- Trims the camera's hole in the glass face of a reception robot, and hides the hole's cut edge.
- Datum: the glass's front face, on the lens axis.
- Glass: 2 mm thick, with a 15.2 mm hole.
- Lens barrel: 12 mm across, ending 0.6 mm behind the datum. It can sit up to 0.7 mm off the hole's centre, through play in its mounting's screw holes (0.4 mm) and round the glass (0.3 mm), and must not be touched.
- The glass's top edge is 12 mm above the axis, and the picture starts 17.5 mm below it.
- Nothing may reach behind the glass, where tape and the camera's plate lie.
- Wiped daily, and touched by guests.
- 2,000 a year.

The ring is a thin flange with a spigot. The spigot is 15 mm across, so it centres itself in the 15.2 mm hole and covers the cut edge. It is 1.8 mm long and ends 0.2 mm short of the glass's back.

The flange is 20 mm across and 1.2 mm thick. It gives a glue face 2.4 mm wide round the hole and stays 2 mm inside the glass's top edge. The bore is 13.8 mm, which leaves 0.9 mm round the lens barrel and a spigot wall of 0.6 mm. The barrel can sit 0.7 mm off centre and the spigot another 0.1 mm, so at worst 0.1 mm stays free. A bore of 12.5 mm would leave only 0.25 mm round the barrel, and the ring could touch it.

Every surface is round about one axis, so it is turned from 6061-T6 bar and parted off. Bare aluminium stands daily wiping and has no coating to wear through.

The flange's front edges, at its rim and at the bore, stand 1.2 mm proud of the glass where guests touch it and cloths pass. Left sharp, they could scratch a finger or catch a cloth, so both are turned to a 0.4 mm radius.

The model, in CadQuery:

```python
"""Camera ring. z = 0 is the flange's front, and z runs back into the hole; the glass's front face is at z = 1.2."""

import cadquery as cq

CAMERA_RING_D = 20
LENS_D = 12
LENS_HOLE = LENS_D + 1.8  # barrel and ring can sit 0.8 off each other's axis
EDGE_R = 0.4  # on the front edges, which guests touch


def turned(outline):
    """A section (radius, z) to revolve about z."""
    return cq.Workplane("XZ").polyline(outline).close()


def camera_ring_outline():
    return [(7.2, 3), (7.5, 2.7), (7.5, 1.2), (CAMERA_RING_D / 2, 1.2), (CAMERA_RING_D / 2, 0)]


ring = (
    turned([(LENS_HOLE / 2, 3), *camera_ring_outline(), (LENS_HOLE / 2, 0)])
    .revolve(360, (0, 0, 0), (0, 1, 0))
    .faces("<Z")
    .edges()
    .fillet(EDGE_R)
)

result = ring
```
